When a robot's sprung wheel is pushed up, something soft has to end the travel. The place is on a fixed upright rod of 10 mm diameter, under a flat metal stop of 24 mm diameter. At rest the face of the moving steel plate is 16 mm below that stop. It should meet your part after rising about 6 mm.

The plate has a slot of 21 x 11.5 mm round the rod. A coil spring of 31 mm inside diameter surrounds it all, and mustn't be touched. At worst, with the robot leaning on one wheel, the plate presses with 280 N. The part has to stay up on the rod by itself while the wheel hangs free. Indoors, room temperature; 2,000 a year.

A slice of rubber tube does it, cut to length and with no mould. Natural rubber is resilient, and indoors it sees neither oil nor sun.

The length follows from the gap: 16 mm less 6 mm of free travel is 10 mm. The outside is 24 mm, the same as the stop's, which leaves 3.5 mm to the spring on each side for bulging. The bore is 9 mm for the 10 mm rod, so that the part keeps itself up. The bore of extruded tube can vary by 0.7 mm either way: cut from 9.8 mm tube, some slices would be up to 10.5 mm wide inside, and would slide down onto the plate. From 9 mm tube the widest is 9.7 mm, which still grips, and the stretch takes only about 0.2 mm from the gap to the spring on each side.

The plate touches it only beside the slot, on about 240 mm2. At 280 N that is 1.2 MPa, a moderate pressure for a stop that is seldom used.

The model, in CadQuery:

```python
"""Bump buffer."""

import cadquery as cq

ROD_D = 10
BUFFER_D = 24
BUMP_BUFFER_L = 10

buffer = (
    cq.Workplane("XY")
    .circle(BUFFER_D / 2)
    .circle((ROD_D - 1) / 2)  # it grips the rod even where the tube's bore is 0.7 wider
    .extrude(BUMP_BUFFER_L)
)

result = buffer
```
